I want a fixed restriction, with no valve, to feed the evaporator of a propane chiller. It drops the liquid from about 14 to 1.7 bar absolute and feeds about 150 W of cooling at the cold end; design strength 25 bar. Its warmth should also heat the suction gas and boil off liquid caught in the accumulator.

Coordinates (right, back, up) in mm, from the floor under the middle of the cabinet's front:

- Drier outlet: bore 2.1, 7 deep, facing down at (68.75, 140, 115).
- Suction line: 7.94 outside, axis at height 124. It runs from the accumulator right to x 93, turns forward at y 348 with 20 radius, and turns down at y 205.
- Accumulator: upright copper can, 35 across, axis at (-66, 348), straight from 46 to 130 high.
- Evaporator inlet: brass bush, bore 2.1, at (-32, 366.5), from 139 to 150 high, entered from below.

1,000 a year.

A long, narrow copper tube makes the pressure drop by friction alone. I take 0.7 mm bore and about 1.86 m, an estimate to be tested on the first unit. The outside is 2 mm, which slides into both 2.1 mm bores; at 25 bar the 0.65 mm wall, thick for so small a bore, sees only 2.5 × (1² + 0.35²) / (1² − 0.35²) ≈ 3.2 MPa at its inner face, where the stress is highest.

Most of the length is put to use as a heater. From the drier the tube joins the suction line and lies against it for about 0.2 m, flowing against the gas. Its bend there has 15 mm radius, concentric with the line's 20 mm, so the two can be soldered together round the corner. Then it winds 11.5 times round the accumulator: 11.5 × 116 mm ≈ 1.34 m. The turns have an inside diameter of 35 mm, so they touch the can, at 3 mm pitch.

The ends pass beyond their joints, 1 mm past the drier's throat and 6 mm past the bush, so that braze does not run into the small bore.

The part in build123d (millimetres):

```python
"""Capillary."""

import math
from build123d import *

FIN_Y = 54.5
TUBE_PITCH = 25
WIDE_TUBE = (7.94, 0.75)
CAPILLARY = (2, 0.65)
TUBES = [((k - 2.25) * TUBE_PITCH * (-1) ** row, FIN_Y + (1 - row) * TUBE_PITCH * math.sin(math.radians(60))) for row in range(3) for k in range(6)]
COIL_X = 66
COIL_END = 142
COIL_OUT, LOOP_R = (-COIL_X, 348), 18.5  # LOOP_R: the capillary's turns round the accumulator
COIL_IN = (-32, COIL_OUT[1] + LOOP_R)
SUCTION = (93, 205)
SUCTION_Z = 124
SUCTION_R = 20
DRIER_Y = 140
DRIER_Z = 115
LOOP_PITCH, LOOP_TURNS, LOOP_Z = 3, 11.5, 108
LIQUID_X, BESIDE = TUBES[-1][0], (WIDE_TUBE[0] + CAPILLARY[0]) / 2
CAPILLARY_LEAD = [(LIQUID_X, DRIER_Y, DRIER_Z + 8), (LIQUID_X, DRIER_Y, 88), (SUCTION[0] - BESIDE, 170, 88), (SUCTION[0] - BESIDE, 170, SUCTION_Z),
                  (SUCTION[0] - BESIDE, COIL_OUT[1] - BESIDE, SUCTION_Z), (-10, COIL_OUT[1] - BESIDE, SUCTION_Z),
                  (-45, COIL_OUT[1] - LOOP_R, LOOP_Z), (COIL_OUT[0], COIL_OUT[1] - LOOP_R, LOOP_Z)]
LOOP_END = LOOP_Z - LOOP_TURNS * LOOP_PITCH
CAPILLARY_TAIL = [(COIL_OUT[0], COIL_IN[1], LOOP_END), (*COIL_IN, LOOP_END), (*COIL_IN, COIL_END + 14)]
Y = Vector(0, 1, 0)
Z = Vector(0, 0, 1)


def route(corners, r):
    """The lines and arcs of a path whose corners are bent to radius r."""
    points = [Vector(c) for c in corners]
    at, path = points[0], []
    for before, corner, after in zip(points, points[1:], points[2:]):
        a, b = (corner - before).normalized(), (after - corner).normalized()
        setback = r * math.tan(math.radians(a.get_angle(b)) / 2)
        if (corner - a * setback - at).length > 0.01:
            path.append(Edge.make_line(at, corner - a * setback))
        at = corner + b * setback
        path.append(Edge.make_tangent_arc(corner - a * setback, a, at))
    return path + [Edge.make_line(at, points[-1])]


def capillary_path():
    r, turns = SUCTION_R - BESIDE, Plane((*COIL_OUT, LOOP_Z), x_dir=-Y, z_dir=-Z) * Edge.make_helix(LOOP_PITCH, LOOP_Z - LOOP_END, LOOP_R)
    return route(CAPILLARY_LEAD, r) + [turns] + route(CAPILLARY_TAIL, r)


size = CAPILLARY
path = capillary_path()

d, wall = size
with BuildPart() as piece:
    with BuildSketch(Plane(path[0] @ 0, z_dir=path[0] % 0)):
        Circle(d / 2)
        Circle(d / 2 - wall, mode=Mode.SUBTRACT)
    sweep(path=Wire(path))

result = piece.part
```
